The fifth axis of a robot gets its power through the middle of the forearm, from a motor at the rear to a small bevel gear in the wrist, with a 160:1 reducer behind the bevels. Design the shaft that does it.

Datum: the apex of the bevel gears, measured rearward.
- Bevel gear: bore from 15.3 to 35.5 mm, splined module 0.7 with 19 teeth. It is held on from the front by an M5 screw and washer.
- A 15 × 35 × 15.9 bearing from 36 mm locates the shaft, with a 0.5 mm shim before it.
- A needle bearing for a 16 mm shaft, from 497.5 to 513.5 mm.
- Motor socket: mouth at 984.5, 21 deep, same spline. The shaft must slide in it.

A tube, 35 mm outside with a 22.25 mm bore and 980 mm between its bearings, surrounds the shaft and turns at another speed. The needle bearing already sits in it when the shaft is pushed in from the front. 14 N m at peak, 3,000 rpm. 400 a year.

Whirling decides this shaft. At 16 mm thick and held only at its ends, it would whirl near 2,150 rpm; the needle bearing halves the span, and on a rigid support would lift that to about 8,000. But the tube that holds the needles bends too. For shaft and tube together √(I/A) is √(65,300 / 787) = 9.1 mm, against 4 for the shaft alone, and over 980 mm they whirl near 4,600 rpm. That is still half as much again as the 3,000 it runs at.

It is turned from bright 42CrMo4 bar, 986.5 long. From the front come 10.7 mm of spline, a neck, the 15 mm bearing seat, a collar 19 mm thick and 5 long, which stops the bearing, then plain shaft 17 mm thick. Just before the needles it drops to 16 and stays so to the rear neck. Everything that must pass the needle bearing is therefore 16 or less. The needle track is induction-hardened and ground.

The tip ends 0.7 mm inside the gear, so the M5 screw clamps the gear and not the shaft. At the rear, 18 of the 20 mm of spline slide in the motor, with 3 mm to spare at the bottom.

The screw also has to clamp the bearing's inner ring, and that sets the collar and the seat. The plain 17 mm shaft would stand only 1 mm above the seat, while the ring's corner is rounded by 0.6 to 1 mm, so the two would hardly touch. The collar, with its edge broken by 0.2, gives the ring at least 0.8 mm to stop on, and still clears the tube by 1.6. The seat begins at 35.7 mm, not at 35.5, level with the shim's front face. A bearing may be 0.12 mm narrow, and then the gear would stop on the shaft and leave the ring loose; from 35.7 the seat clears the gear by 0.08 even then. Its edge is broken by only 0.1, so that the shim still rests on it, and its length of 16.2 may be up to 0.05 short, but never over.

The necks, 11.2 thick, see 16 × 14,000 / (π × 11.2³) = 51 MPa, and the front one, which the M5 hole enters, 53. The whole shaft winds up by about 1.5° at peak torque, which a 160:1 reducer behind the bevels cuts to a hundredth of a degree.

The model, in CadQuery:

```python
"""Centre shaft, along z, which points rearward. The apex of the bevel gears lies at z = -752.5."""

import math
import cadquery as cq

FOREARM_LENGTH = 1000
METRIC = {5: (0.8, 8.5, 4, 5.5)}
TAP_DRILL = {5: 4.2}


def tight(bearing, d):
    """The interference of a pressed bearing seat: m5 on a shaft and N7 in a bore; k5 and K6 for thin rings, which pass it on to their balls."""
    bore, outside, width = bearing
    return 0.011 if d < 30 or outside <= 1.6 * bore else 0.018 if d < 50 else 0.024


def journal(bearing):
    bore, outside, width = bearing
    return (bore + tight(bearing, bore)) / 2


def polar(r, angle):
    return r * math.cos(math.radians(angle)), r * math.sin(math.radians(angle))


def chamfered(profile):
    """A closed half section (radius, z); a third number breaks that corner by so much."""
    points = []
    for before, here, after in zip([profile[-1], *profile], profile, [*profile[1:], profile[0]]):
        for other in (before, after) if len(here) > 2 else ():
            share = here[2] / math.dist(here[:2], other[:2])
            points.append((here[0] + (other[0] - here[0]) * share, here[1] + (other[1] - here[1]) * share))
        points += [here] if len(here) == 2 else []
    return points


def spun(profile):
    """The half section turned about z."""
    return cq.Workplane("XZ").polyline(chamfered(profile)).close().revolve(360, (0, 0), (0, 1))


def drill_depth(d, depth):
    """Under a blind thread the drill goes two pitches deeper."""
    return depth + 2 * METRIC[d][0]


def tapped_hole(d, depth, level):
    """The tool for a blind tapped hole that enters at level and runs along +z."""
    r, point = d / 2, math.tan(math.radians(20))
    core, deep = TAP_DRILL[d] / 2, drill_depth(d, depth)
    profile = [(0, 0), (r, 0), (r, depth), (core, depth), (core, deep), (0, deep + core * point)]
    return spun(profile).translate((0, 0, level))


SPLINE_PLAY = 0.03  # a close side fit


def involute(radius, base):
    angle = math.acos(min(base / radius, 1))
    return math.tan(angle) - angle


def tooth_half(radius, module, teeth, play):
    """Half the angle, in radians, of a 20 degree involute tooth at that radius."""
    pitch = module * teeth / 2
    base = pitch * math.cos(math.radians(20))
    return (math.pi * module / 2 - play) / (2 * pitch) + involute(pitch, base) - involute(radius, base)


def spline_radius(spline, modules=1):
    module, teeth = spline
    return module * (teeth / 2 + modules)


def spline_points(spline):
    """The outline of a hobbed spline; a tooth lies on +x."""
    module, teeth = spline
    radii = [spline_radius(spline, k) for k in (-1.25, 0, 1)]
    flank = [(r, math.degrees(tooth_half(r, module, teeth, SPLINE_PLAY))) for r in radii]
    return [polar(r, 360 * k / teeth + side * half) for k in range(teeth) for side in (-1, 1) for r, half in flank[::-side]]


def spline_gaps(spline, start, end):
    return (
        cq.Workplane("XY", origin=(0, 0, start))
        .circle(spline_radius(spline, 3))
        .polyline(spline_points(spline)).close()
        .extrude(end - start)
    )


def run_out(spline):
    module, teeth = spline
    return math.ceil(10.5 * math.sqrt(module))


def splined_end(spline, end, length, inward):
    """Half section of a shaft end, from its tip inward: the spline, then the neck where the hob runs out."""
    tip, neck = spline_radius(spline), round(spline_radius(spline, -1.25) - 0.2, 1)
    return [(tip, end, 0.5), (tip, end + inward * length), (neck, end + inward * length), (neck, end + inward * (length + run_out(spline)))]


WRIST_NOSE = 58
INNER_SPLINE = (0.7, 19)  # module, teeth
B3202 = (15, 35, 15.9)  # double-row angular contact bearing 3202 2RS: bore, outside, width
REAR_X = 270
MOTOR_PLATE_T = 20
MOTOR_X = REAR_X + MOTOR_PLATE_T
APEX_X = 247.5
SMALL_BEARING = 36
MESH_SHIM = 0.5

APEX = APEX_X - FOREARM_LENGTH  # the bevels' apex, on z
TUBE_SPLINED = 20
SHAFT_TIP = 16
CENTRE_SHAFT_D = 17
END_FLOAT = 3  # to spare at the bottom of the motor's socket; the shaft is located by its front bearing, and slides in its motor
CENTRE_END = MOTOR_X - WRIST_NOSE + TUBE_SPLINED + 1 - END_FLOAT
GUIDE_BEARING, GUIDE_X = (16, 22, 16), -255  # a needle bearing halves the centre shaft's span, so that it does not whirl
PINION_END = SMALL_BEARING - MESH_SHIM
SEAT_START = PINION_END + 0.2  # under the shim, and clear of the gear even if the bearing is 0.12 narrow
COLLAR_D, COLLAR_LENGTH = 19, 5  # it stops the bearing's inner ring, whose corner is rounded by up to 1


def pinion_journal(bearing, apex, d):
    """The seat of the shim and the bearing behind a small bevel, and the collar behind it, down to the plain shaft."""
    bore, outside, width = bearing
    end = apex + SMALL_BEARING + width
    return [(journal(bearing), apex + SEAT_START, 0.1), (journal(bearing), end), (COLLAR_D / 2, end, 0.2),
            (COLLAR_D / 2, end + COLLAR_LENGTH, 0.2), (d / 2, end + COLLAR_LENGTH)]


BEVEL_SPLINED, GUIDE_JOURNAL = SEAT_START - SHAFT_TIP - run_out(INNER_SPLINE), GUIDE_BEARING[0] / 2
CENTRE_SHAFT = [(0, APEX + SHAFT_TIP), *splined_end(INNER_SPLINE, APEX + SHAFT_TIP, BEVEL_SPLINED, 1), *pinion_journal(B3202, APEX, CENTRE_SHAFT_D),
                (CENTRE_SHAFT_D / 2, GUIDE_X - 10), (GUIDE_JOURNAL, GUIDE_X - 10),
                (GUIDE_JOURNAL, CENTRE_END - TUBE_SPLINED - run_out(INNER_SPLINE), 1.5), *splined_end(INNER_SPLINE, CENTRE_END, TUBE_SPLINED, -1)[::-1], (0, CENTRE_END)]

result = (
    spun(CENTRE_SHAFT)
    .cut(spline_gaps(INNER_SPLINE, APEX + SHAFT_TIP, APEX + SHAFT_TIP + BEVEL_SPLINED))
    .cut(spline_gaps(INNER_SPLINE, CENTRE_END - TUBE_SPLINED, CENTRE_END))
    .cut(tapped_hole(5, 12, APEX + SHAFT_TIP))
)
```
